Each of the four legs of an embroidery machine's welded stand needs an end piece that closes the tube and fixes the table. The leg is steel tube, 80 x 40 mm with 2 mm walls and 4 mm outer corners, and the piece is welded to its top. The table, a flat 25 mm board, lies on it and is held from below by two 4.8 mm tapping screws with 9.1 mm heads. Measured from the leg's centre, they stand 18 mm to either side along the 80 mm direction and 32 mm out along the 40 mm direction, both on the same side. A person may lean on the table there with 500 N. The machine works indoors, and 1,200 pieces are needed a year.

The screws lie 12 mm outside the tube, so the cap has to be a lid with an ear. I make it one flat plate of S235, which welds to the leg without trouble, laser cut with no bends.

It covers the tube's full 80 x 40 mm, with the same 4 mm corners, and runs on to 42 mm from the centre on the screw side. That leaves 10 mm from screw centre to edge. The 5.5 mm holes pass the 4.8 mm screws with 0.35 mm of play each way, and the heads clear the leg by about 7 mm. That play is too small for welding errors, which can put a leg 1 mm or more out. So the board's pilot holes must be marked through the caps with the table in place, and drilled only then.

If all 500 N lands on the screw line, the ear bends at the tube's face: 500 x 12 / (80 x 3² / 6) = 50 MPa. So 3 mm is enough. A 6 mm hole in the middle opens into the tube.

The part in CadQuery (millimetres):

```python
"""Leg cap."""

import cadquery as cq

LEG_W = 80
LEG_D = 40
CAP_T = 3
CAP_HOLES = [(-18, -32), (18, -32)]

result = (
    cq.Workplane("XY", origin=(0, -42, 0))
    .box(LEG_W, LEG_D / 2 + 42, CAP_T, centered=(True, False, False))
    .edges("|Z")
    .fillet(4)
    .faces(">Z")
    .workplane(origin=(0, 0, CAP_T))
    .pushPoints(CAP_HOLES)
    .hole(5.5)
    .faces(">Z")
    .workplane(origin=(0, 0, CAP_T))
    .hole(6)
)
```
